Background: a bench's computer mouse needs a small parking place on top of the right side rail, next to a gauge that rolls past.

Requirements:
- Datum: the bench's right outer edge at the top of the rail. x runs inward, y to the rear from the tray's middle.
- The rail supports the first 50 mm of x.
- Beyond it, two upright ribs of 1.5 mm steel sheet reach to x = 110. Their outer faces are at y ±55 and their top edges level with the rail. The tray and the ribs become one unit.
- A fixed track begins at x = 123. A guide block stands 68 mm behind the middle.
- The mouse must not slide off when the bench is wheeled about.
- A hand may press with 100 N between the ribs.
- Twelve a year.

The ribs are thin steel, so I make the tray of steel as well, 1.5 mm DC01, and weld the two together before powder coating.

The room sets the outline. At 120 × 134 mm the tray stays 3 mm off the track and 1 mm off the guide block. A lip 8 mm high on all four sides keeps the mouse in, and also stiffens the edge that overhangs the ribs by 10 mm.

Between the ribs the floor spans 107 mm. Counting only the 70 mm strip inside the rail, 100 N in the middle gives 100 × 107 / 4 = 2,675 N mm on 70 × 1.5² / 6 = 26 mm³. That is about 100 MPa, below the 140 MPa at which DC01 may start to yield, and the lips are not counted.

The lips stop 4 mm short of the floor's corners, so the folds do not meet and the corners need no welding. Their free ends are clipped by 2 mm so that they do not catch a sleeve.

The part in CadQuery (millimetres):

```python
"""Mouse tray. Its origin is the middle of the floor's underside, 60 mm inward from the bench's outer edge."""

import math

import cadquery as cq

MOUSE_TRAY = (120, 134, 8)
MOUSE_TRAY_T = 1.5


def flange(reach, length, height, t, clip=0):
    """A flange folded square up on the +X side, its outer face at reach, with an inside radius of t.
    Height is an outside size; clip chamfers the free corners."""
    bend_x, bend_z = reach - 2 * t, 2 * t
    c = math.sqrt(0.5)
    body = (
        cq.Workplane("XZ")
        .moveTo(bend_x, 0)
        .threePointArc((bend_x + 2 * t * c, bend_z - 2 * t * c), (reach, bend_z))
        .lineTo(reach, height)
        .lineTo(reach - t, height)
        .lineTo(reach - t, bend_z)
        .threePointArc((bend_x + t * c, bend_z - t * c), (bend_x, t))
        .close()
        .extrude(length / 2, both=True)
    )
    if clip:
        body = body.edges("|X and >Z").chamfer(clip)
    return body


def tray(length, width, height, t, relief, clip=0):
    """A sheet floor with four flanges that stop short of the corners."""
    x, y = length / 2 - 2 * t, width / 2 - 2 * t
    side = flange(length / 2, 2 * (y - relief), height, t, clip)
    end = flange(width / 2, 2 * (x - relief), height, t, clip)
    body = cq.Workplane("XY").box(2 * x, 2 * y, t, centered=(True, True, False))
    for angle in (0, 180):
        body = body.union(side.rotate((0, 0, 0), (0, 0, 1), angle))
        body = body.union(end.rotate((0, 0, 0), (0, 0, 1), angle + 90))
    return body


result = tray(*MOUSE_TRAY, MOUSE_TRAY_T, 4, 2)
```
